A sheet cover over the valves of a harvester head needs a fixing for its front foot, on top of the frame's beam.

- The foot is 3 mm sheet with two holes for M8 x 12 screws, 28 mm to either side of the beam's middle.
- The beam is square tube, 120 mm wide with a 6 mm wall. Its top is flat for 48 mm to either side of the middle.
- Bronze pads slide along the inside of that wall, so no screw may stand through it.
- The cover comes off for every valve adjustment, so the threads must last.
- Rain and vibration; 150 a year.

Tapping the beam itself is out: 6 mm is a short thread, and the screw would stick through into the path of the pads. The thread has to stand on top of the wall.

I use a 10 mm bar of S355, 88 x 30 mm, laser-cut and welded to the beam. An M8 x 12 screw through 3 mm of sheet reaches 9 mm into it and stops 1 mm above the beam. That is about seven turns of thread in steel, enough for frequent removal.

The bar ends 44 mm from the middle, 4 mm inside the flat, so its end welds do not run onto the beam's rounded corners. The holes' centres keep 14 mm or more from every edge. They are drilled and tapped through before welding, and the corners are rounded by 4 mm.

CAD program (CadQuery, mm):

```python
"""Foot bar, as it lies on the beam: x across from the beam's middle, z up from its top, y along it from the head's own zero, 68 mm behind the bar."""

import cadquery as cq

COVER_FOOT_SCREWS, FOOT_BAR_T = [(-28, 82), (28, 82)], 10

t = FOOT_BAR_T

plate = (
    cq.Workplane("XY")
    .center(0, 83)
    .rect(88, 30)
    .extrude(t)
    .edges("|Z")
    .fillet(4)
)

# M8 threads right through, at their nominal diameter
holes = cq.Workplane("XY").pushPoints(COVER_FOOT_SCREWS).circle(8 / 2).extrude(t)

result = plate.cut(holes)
```
